The rotating camera head of a ceiling robot hangs from this part, which turns round a fixed vertical shaft. Heights are below the robot's belly. Two 35 x 47 x 7 ball bearings sit on the shaft at 26 to 33 and 55 to 62 mm, and a 40 x 47 x 4 lip seal at 20 to 24 mm keeps water off them. The head's top plate lies at 63 mm; it has a 58 mm hole and takes six M4 screws from below on a 70 mm circle. Round the part stands a fixed drum, 124 mm inside, open at 55 mm, which this part must close without touching. The head weighs 6.4 kg and tilts the part with about 20 N m at an end impact. 100 a year.

All its faces are round about one axis, so it is turned from 6061-T6, bored from both ends and powder coated. The bore, the spigot, the face round the spigot and the threads are masked: a coat is some 0.08 mm thick, and would spoil the bearings' press fit and the spigot's 0.05 mm of play.

A tube of 58 mm holds the upper bearing with 5.5 mm of wall; the lower one sits in the thicker neck under it. Their middles are 29 mm apart, so 20 N m puts 20 / 0.029 = 690 N on each. Between the seats the bore narrows by 4 mm; the outer rings stand on these two shoulders, and each seat is 0.012 mm under the ring for a press fit. The upper bore runs on at the same size and takes the seal, which saves a step.

A disc, 122 mm across and 6 thick, closes the drum with 1 mm of air all round. Under it an 84 mm neck gives the six M4 threads their depth: disc and neck together are 14 mm thick, and the threads go 9 mm in. A 4 mm spigot centres the head's top plate, so that the screws only have to clamp.

CAD program (FreeCAD, mm):

```python
"""Pan hub."""

import math

import FreeCAD as App
import Part
from FreeCAD import Vector

PITCH = {2.5: 0.45, 3: 0.5, 4: 0.7, 5: 0.8, 6: 1, 8: 1.25, 10: 1.5}
SEAT_GRIP = 0.012
LEAD_IN = 0.5
DRUM_H = 55
HUB_THREAD = 9
HUB_DISC_T = 6
WELL_D = 124
COLUMN_TOP = -63
PAN_BEARING = (35, 47, 7)
PAN_BEARING_Z = (-33, -62)
HUB_TUBE, HUB_NECK, HUB_PCD, HUB_TOP = 58, 84, 70, -19


def ring(pcd, count, start=0):
    return [(pcd / 2 * math.cos(a), pcd / 2 * math.sin(a)) for k in range(count) for a in [math.radians(start + 360 * k / count)]]


def tapped(z, points, d, depth):
    """Blind threads, drilled three pitches deeper."""
    core, drilled = round(d - PITCH[d], 1), depth + 3 * PITCH[d]
    drill = turned((0, z), (d, z), (d, z + depth), (core, z + depth), (core, z + drilled), (0, z + drilled + 0.3 * core), edge=0)
    return [drill.translated(Vector(x, y, 0)) for x, y in points]


def broken(steps, edge=LEAD_IN):
    """Breaks the square outside corners of an outline of (diameter, z); a third number is that corner's own chamfer."""
    points, corners = [Vector(s[0] / 2, s[1], 0) for s in steps], []
    hand = sum(a.cross(b).z for a, b in zip(points, points[1:] + points[:1]))
    for k, here in enumerate(points):
        back, on = (points[k - 1] - here).normalize(), (points[(k + 1) % len(points)] - here).normalize()
        size = steps[k][2] if len(steps[k]) > 2 else edge * (here.x > 0 and abs(back.dot(on)) < 0.01 and on.cross(back).z * hand > 0)
        corners += [here + back * size, here + on * size] if size else [here]
    return [(round(2 * c.x, 3), round(c.y, 3)) for c in corners]


def turned(*steps, edge=LEAD_IN):
    corners = [Vector(d / 2, 0, z) for d, z in broken(steps, edge)]
    profile = Part.Face(Part.makePolygon(corners + corners[:1]))
    return profile.revolve(Vector(0, 0, 0), Vector(0, 0, 1), 360)


def make_pan_hub():
    """Turns with the head; its disc closes the drum from below. z = 0 is the belly, and z points up."""
    d, width = PAN_BEARING[1] - SEAT_GRIP, PAN_BEARING[2]
    upper, lower = PAN_BEARING_Z[0], PAN_BEARING_Z[1] + width
    hub = turned((d, COLUMN_TOP - 4), (HUB_TUBE - 0.05, COLUMN_TOP - 4), (HUB_TUBE - 0.05, COLUMN_TOP), (HUB_NECK, COLUMN_TOP), (HUB_NECK, -DRUM_H), (WELL_D - 2, -DRUM_H), (WELL_D - 2, -DRUM_H + HUB_DISC_T),
                 (HUB_TUBE, -DRUM_H + HUB_DISC_T), (HUB_TUBE, HUB_TOP), (d, HUB_TOP), (d, upper), (d - 4, upper, 0), (d - 4, lower, 0), (d, lower))
    return hub.cut(tapped(COLUMN_TOP, ring(HUB_PCD, 6), 4, HUB_THREAD))


result = make_pan_hub()
Part.show(result)
```
